On the left side of a switchgear cabinet, this bracket supports one foot of a guard cover and offers a fixing point for a neighbouring cabinet that may be added later.

Datum: the side panel's outer face; y from the cabinet's front posts, z from the floor.
- Two M8 bolts come out of the panel at (308, 556) and (308, 593).
- An M8 stud from the tank behind comes out at (347.2, 554.8). It clamps the cover's foot, which must lie 3 mm off the panel.
- The foot is about 35 mm long and lies at 45° round that stud. The cover's body lies below and behind it.
- The later cabinet's M6 bolt runs along y, 16 mm out from the panel, at z = 585. Its joint face is at y = 372.
- Load: the clamping force of that M6 bolt.
- Indoors, unheated station. 1,200 a year.

The foot's height settles the thickness: a 3 mm sheet is both bracket and packing. I choose galvanised DX51D, which needs no coating that would add to those 3 mm. It is cut by laser and bent once.

The plate lies flat on the panel and measures 80 by 68 mm, from y = 292 to 372 and from z = 541 to 609. It has three 9 mm holes, two for the bolts and one for the tank's stud. The stud's nut so clamps foot, bracket and panel together.

A tab, 22 mm high, turns outward at the rear edge and stands 24 mm deep overall. Its rear face is at y = 372, where the other cabinet meets it. A 6.6 mm hole takes the M6 bolt. The tab spans z = 574 to 596, which keeps it clear of the cover's slanted foot.

The plate is cut back by 3 mm above and below the tab, so the bend doesn't tear. Its outer corners are rounded to 4 mm.

The model, in OpenSCAD:

```openscad
// Upper bracket.

$fn = 96;
eps = 0.01;

HEAVY = 3;
CLEAR_6 = 6.6;
CLEAR_8 = 9;
SIDE_COVER_Y = [332, 642];
SIDE_COVER_Z = [320, 570];
SIDE_COVER_CUT = 53;
SIDE_COVER_FOOT = 16;
UPPER_BRACKET = [292, 372, 541, 609];
UPPER_BRACKET_STUDS = [[308, 556], [308, 593]];

function polar(r, angle, about = [0, 0]) = about + r * [cos(angle), sin(angle)];

// the stud square to the middle of the side cover's cut corner
SIDE_COVER_STUD = polar(SIDE_COVER_FOOT, 135,
                        [SIDE_COVER_Y[0] + SIDE_COVER_CUT / 2, SIDE_COVER_Z[1] - SIDE_COVER_CUT / 2]);

y0 = UPPER_BRACKET[0];
y1 = UPPER_BRACKET[1];
z0 = UPPER_BRACKET[2];
z1 = UPPER_BRACKET[3];
edge = y1 - 2 * HEAVY;
corner = 4;

// The plane of (y, z), facing right.
module at_x(x) {
    translate([x, 0, 0]) rotate([90, 0, 90]) children();
}

module sheet() {
    difference() {
        translate([y0 + corner, z0 + corner])
            offset(r = corner)
                square([y1 - y0 - 2 * corner, z1 - z0 - 2 * corner]);
        translate([edge, z0 + 30])
            square([y1 - edge + eps, z1 - 10 - (z0 + 30)]);
        for (p = concat(UPPER_BRACKET_STUDS, [SIDE_COVER_STUD]))
            translate(p) circle(d = CLEAR_8);
    }
}

// A bent flange, high over all: the sheet runs toward +x, the flange toward +y.
module flange(length, t, high) {
    linear_extrude(length)
        polygon(concat(
            [[-eps, -t]],
            [for (a = [-90:3.75:0]) polar(2 * t, a, [0, t])],
            [[2 * t, high - t], [t, high - t]],
            [for (a = [0:-3.75:-90]) polar(t, a, [0, t])],
            [[-eps, 0]]
        ));
}

difference() {
    union() {
        at_x(-HEAVY) linear_extrude(HEAVY) sheet();
        translate([-HEAVY, edge, z0 + 33])
            rotate([0, 0, 90])
                flange(z1 - 13 - (z0 + 33), HEAVY, 24);
    }
    translate([-16, y1 + eps, z0 + 44])
        rotate([90, 0, 0])
            cylinder(d = CLEAR_6, h = HEAVY + 2 * eps);
}
```
